Operators look into a robot cell from behind through an opening in a stainless guard, 930 wide and 1,158 high, which needs a clear pane that also stops a 1 kg pack flung at 5 m/s. With the opening's lower left corner as datum, M5 studs stand 14 mm outside both upright edges at heights of 30, 580 and 1,130, and at mid-width 14 below and 14 above the opening; their flange nuts are 11.8 across. The six beside the opening stand in the cell's rear panels, which are welded to its frame, and pass through 8 mm holes in the guard; the other two are pressed into the guard itself. All reach 14 or more beyond the guard's outer face, on which the pane lies. The guard is hosed down with water 40 K warmer than the room. Production takes 60 panes a year.

The pane must survive a blow of 12.5 J without splinters, which points to polycarbonate. I choose 6 mm; the impact is still to be tested.

It laps 28 mm over the opening on all sides, so it is 986 x 1,214, with the studs in the middle of the lap.

Polycarbonate grows more than the steel behind it. The corner studs are up to 730 mm from the middle, so in a hot wash they shift by 0.73 m x 0.049 mm/m K x 40 K = 1.4 mm. The guard's own holes also let the studs in the welded panels stand up to 1.5 off, so the pane needs 1.4 + 1.5 = 2.9 all round a stud. The eight holes are therefore 11 mm, which gives 3.0 all round an M5 stud. Holes of 8 mm would give only 1.5, and the pane could bind on its studs in a hot wash, by up to 1.4 mm.

A flange nut doesn't cover an 11 mm hole whose stud stands off its middle, so under each nut goes a stainless M5 washer 20 across. It reaches 10 from the stud, and the hole's far edge lies at most 5.5 + 3.0 = 8.5 away. The pane, a washer 1.5 thick and a nut 5 high take 12.5 of the 14 that the studs offer.

Outline and holes are routed from flat sheet in one clamping, which keeps the holes true to each other.

The part in CadQuery (millimetres):

```python
"""Rear pane. X runs from the opening's left edge, and Y from the guard's foot, 700 below the opening's lower edge."""

import cadquery as cq

OPENING = 930
PANE_T = 6
STUD_LAP = 28
STUD_HOLE = 11  # room for growth in a hot wash and for studs that stand off; a washer 20 across covers it
DOOR_Z = 150
GUARD_WINDOW = (0, 700, OPENING, 1858)  # as wide as the gap between the rear panels, on whose outside the guard's edges lie
GUARD_FIX_Z = [330 + k * 550 for k in range(4)]  # studs in the rear panels

x0, y0, x1, y1 = GUARD_WINDOW
GUARD_STUDS = [((x0 + x1) / 2, y) for y in (y0 - STUD_LAP / 2, y1 + STUD_LAP / 2)]
GUARD_FIXINGS = [(u, z - DOOR_Z) for u in (-STUD_LAP / 2, OPENING + STUD_LAP / 2) for z in GUARD_FIX_Z]
spots = GUARD_STUDS + [(u, v) for u, v in GUARD_FIXINGS if v > y0]

result = (
    cq.Workplane("XY")
    .moveTo((x0 + x1) / 2, (y0 + y1) / 2)
    .rect(x1 - x0 + 2 * STUD_LAP, y1 - y0 + 2 * STUD_LAP)
    .pushPoints(spots)
    .circle(STUD_HOLE / 2)
    .extrude(PANE_T)
)
```
